Please design the upright for the hand rail round a service deck on a welding gantry.

It stands on a steel foot plate, 40 x 60 x 6 mm with an 8 mm hole in its middle, whose top is the datum. The plate is welded to the deck, which is 2.3 m above the floor. The underside of the hand rail, a 30 mm square tube, is 910 mm above the datum. Both joints are welded. The upright should not be wider than the rail, so that sleeves and hoses don't catch.

A fitter may push sideways with 500 N at the rail's middle, 925 mm above the foot plate. Assume that one upright takes all of it, in either direction. Indoors, painted. Each machine has seven, which makes 210 a year.

The brief's 910 mm is too low to guard against a fall: it puts the rail's top at 910 + 30 + 6 = 946 mm above the deck, and ISO 14122-3 asks for 1,100 mm. So I depart from it and make the post 154 mm longer, 1,064 mm. The rail's middle, where the fitter pushes, is then 1,079 mm above the foot plate.

The post is a cantilever, so the bending at its foot decides: 500 N x 1,079 mm = 540 N m. Square tube is equally strong both ways, and 30 x 30 mm matches the rail. With a 3 mm wall the section modulus is about 2,340 mm3, which gives 231 MPa.

In S235 that leaves a factor of only 1.02 against yield. S355 in the same size gives 1.5, so I take the better steel and keep the slim section.

The tube is sawn square to 1,064 mm. It has no holes: foot plate and rail close its ends when they are welded on, and the deck covers the foot plate's hole.

I ask the railing's designer to set the hand rail 154 mm higher, on top of these posts. The railing also lacks a knee rail between the uprights, with its middle 580 mm above the foot plates, and a toe board 100 mm high; I ask the same designer to add both. Without them the railing doesn't meet the standard, however tall its posts are.

CAD program (CadQuery, mm):

```python
"""Railing post."""

import cadquery as cq

BEAM_Z = 2150
DECK_BEAM = (150, 150, 6)
DECK_T = 4
DECK_Z = BEAM_Z + DECK_BEAM[1] + DECK_T
RAILING = (30, 30, 3)
RAILING_TOP = 3404  # 1100 above the deck, to guard against a fall
POST_FOOT = (40, 60, 6)
POST_LEN = RAILING_TOP - RAILING[1] - DECK_Z - POST_FOOT[2]


def tube(section, length):
    w, h, wall = section
    outer = cq.Workplane("XY").rect(w, h).extrude(length).edges("|Z").fillet(2 * wall)
    inner = (
        cq.Workplane("XY")
        .rect(w - 2 * wall, h - 2 * wall)
        .extrude(length)
        .edges("|Z")
        .fillet(wall)
    )
    return outer.cut(inner)


section = RAILING
length = POST_LEN

result = tube(section, length)
```
